A drone's boom is a carbon tube inside a thin streamlined shell. Near the wing, something must hold the shell on the tube. Datum: the tube's axis, x across, z up, mm.
- Tube: 44 outside diameter, for a bonded joint.
- Shell: 84 wide outside, 31 above the axis and 32 below, wall 0.5. It is a superellipse of power 5 above and 2.8 below, its sides drafted 3.5° from the widest line.
- The upper half of the shell is bonded on. The lower half comes off for service and is held here by one M3 screw from below, at x 0, in a 4 x 4 heat-set insert.
- Cables run along one side of the tube: x 30.5, or -30.5 on the other boom, between z -10 and 18, up to 6.5 thick.
- Loads are airflow and handling only.
- 240 a year, one design for both booms.

The shape between a round tube and a squarish shell suits printing: PA12 gives the outline, the bore and the insert's hole in one go, without tooling.

The former is 10 mm thick, enough for a wide bond on the tube and for solid material round the insert. Its bore is 44.16 mm, and the outline lies 0.08 mm inside the shell; these gaps are the bond lines on the tube and under the upper half of the shell.

Cables pass through a window of 13 x 32 mm, with 6 mm corners. There is one on each side, so the same piece fits either boom. About 2.5 mm of wall remains next to the tube and 3 to 4 mm next to the shell, which is ample for these light loads.

The insert's hole is 4 mm wide and 6 deep, so melted nylon has room beyond the insert. Some 3 mm is left between the hole and the bore.

The part in CadQuery (millimetres):

```python
"""Narrow former."""

import math
import cadquery as cq

GLUE = 0.08  # bond line
BOOM_END = 925
BOOM_WALL = 0.5
BOOM_ROWS = ((-790, 52, -31, 0, 37, 5, 2.8), (-480, 52, -31, 0, 37, 5, 2.8), (-300, 42, -32, 0, 31, 5, 2.8), (360, 42, -32, 0, 31, 5, 2.8), (490, 52, -31, 0, 37, 5, 2.8),
             (760, 52, -31, 0, 37, 5, 2.8), (860, 38, -29, 0, 28, 3, 2.4), (BOOM_END + 10, 24, -24, 0, 24, 2, 2))
BOOM_TUBE_D = 44
FORMER_T, NARROW_FORMERS_Y = 10, (-220, 320)
BOOM_DRAFT = 3.5  # a faint ridge along the seams of the booms


def between(rows, at):
    """The row at `at`, on curves that pass through the given rows and never overshoot them."""
    def slope(j, i):
        a, b, c = rows[max(j - 1, 0)], rows[j], rows[min(j + 1, len(rows) - 1)]
        if a is b or b is c:
            return (c[i] - a[i]) / (c[0] - a[0])
        p, q = (b[i] - a[i]) / (b[0] - a[0]), (c[i] - b[i]) / (c[0] - b[0])
        return 2 * p * q / (p + q) if p * q > 0 else 0

    k = min(max(sum(row[0] <= at for row in rows) - 1, 0), len(rows) - 2)
    a, b = rows[k], rows[k + 1]
    h = b[0] - a[0]
    t = (at - a[0]) / h
    return [(1 + 2 * t) * (1 - t) ** 2 * a[i] + t * (1 - t) ** 2 * h * slope(k, i) + t * t * (3 - 2 * t) * b[i] + t * t * (t - 1) * h * slope(k + 1, i) for i in range(1, len(a))]


def hull_point(rows, y, turn):
    """A point of the left half; turn runs from -90 at the keel to 90 on top."""
    half, bottom, widest, top, above, below = between(rows, y)
    c, s = math.cos(math.radians(turn)), math.sin(math.radians(turn))
    full, high = (above, top - widest) if s > 0 else (below, widest - bottom)
    s *= (top - bottom) / 2 / high
    r = (abs(c) ** full + abs(s) ** full) ** (-1 / full)
    wide, tall, lean = half * r * c, high * r * s, math.tan(math.radians(BOOM_DRAFT))
    return cq.Vector(wide - lean * abs(tall) * r * c, y, widest + tall)


def hull_spot(rows, y, turn, inset):
    """The point (x, z) at y that lies `inset` under the surface."""
    start = y
    for _ in range(4):
        p = hull_point(rows, start, turn)
        out = (hull_point(rows, start + 0.002, turn) - p).cross(hull_point(rows, start, turn + 0.01) - hull_point(rows, start, turn - 0.01)).normalized()
        start = y + out.y * inset
    p -= out * inset
    return p.x * (abs(turn) < 90), p.z


TURNS = [-90 + 7.5 * k for k in range(25)]


def hull_outline(rows, y, thickness, inset):
    """Half of the largest outline of a plate across the hull at y, from the keel to the top."""
    sides = [[hull_spot(rows, y + step * thickness / 2, turn, inset) for step in (-1, 1)] for turn in TURNS]
    middle = hull_point(rows, y, 0).z
    return [min(pair, key=lambda p: math.hypot(p[0], p[1] - middle)) for pair in sides]


y = NARROW_FORMERS_Y[0]

half, bottom = hull_point(BOOM_ROWS, y, 0).x, hull_point(BOOM_ROWS, y, -90).z + BOOM_WALL + GLUE
inner, outer = BOOM_TUBE_D / 2 + 2.5, half - 4.5

outline = hull_outline(BOOM_ROWS, y, FORMER_T, BOOM_WALL + GLUE)
knots = list(range(len(outline)))
plate = (
    cq.Workplane("XZ")
    .spline(outline, parameters=knots, scale=False)
    .spline([(-x, z) for x, z in reversed(outline)], parameters=knots, scale=False)
    .wire()
    .extrude(FORMER_T / 2, both=True)
)

tube = cq.Workplane("XZ", origin=(0, FORMER_T, 0)).circle(BOOM_TUBE_D / 2 + GLUE).extrude(2 * FORMER_T)
windows = (
    cq.Workplane("XY")
    .pushPoints([(side * (inner + outer) / 2, 0, 4) for side in (-1, 1)])
    .box(outer - inner, 2 * FORMER_T, 32)
    .edges("|Y")
    .fillet(6)
)
hole = cq.Workplane("XY", origin=(0, 0, bottom + 6)).circle(4 / 2).extrude(-8)

result = plate.cut(tube).cut(windows).cut(hole)
```
